Each of a drone's two booms slides sideways onto a 38.1 mm aluminium wing tube every time the aircraft is rigged. The boom is 80 mm wide, with thin plastic side walls and a 4 mm plywood cheek inside each. We need the lining, bonded into walls and cheeks, that the tube runs in; 120 are wanted a year. An M6 lock screw comes down from above, 14 mm from the boom's middle towards the fuselage, and passes on into the tube. With only the front rotor pulling, the boom presses on the tube with about 1,050 N. It has to go on by hand in the field, with some dust about.

Without a lining the tube would slide on the edges of two plywood sheets and wear them oval. A length of drawn 6061 tube does the job with a saw cut and one drilled hole.

I take 41.275 mm tube with a 1.4 mm wall. Its bore is 38.475 mm, which leaves 0.375 mm on the diameter: enough to slide on by hand with some dust. It is 80 mm long, the boom's full width, so it bonds to both walls and both cheeks. The load then spreads to 1,050 / (38.1 × 80) = 0.34 MPa. The 6.6 mm hole goes through the top wall only, 14 mm off the middle.

The model, in FreeCAD:

```python
"""Main boom sleeve. Z runs along the wing tube from the boom's middle, away from the fuselage; X points up."""

import FreeCAD as App
import Part
from FreeCAD import Vector

CLEAR = {3: 3.4, 4: 4.5, 5: 5.5, 6: 6.6, 8: 9}
SLEEVE = 41.275
SLEEVE_WALL = 1.4
BOOM_LOCK_Y = 806
BOOM_Y = 820
BOOM_HALF = 40


def tube(d, wall, start, end):
    outer = Part.makeCylinder(d / 2, end - start, Vector(0, 0, start))
    inner = Part.makeCylinder(d / 2 - wall, end - start, Vector(0, 0, start))
    return outer.cut(inner)


def lock_hole(d, diameter, depth, z):
    """Cross hole in a tube that lies along Z, from its +X side."""
    return Part.makeCylinder(diameter / 2, depth + 1, Vector(d / 2 - depth, 0, z), Vector(1, 0, 0))


sleeve = tube(SLEEVE, SLEEVE_WALL, -BOOM_HALF, BOOM_HALF)
result = sleeve.cut(lock_hole(SLEEVE, CLEAR[6], SLEEVE / 2, BOOM_LOCK_Y - BOOM_Y))
Part.show(result)
```
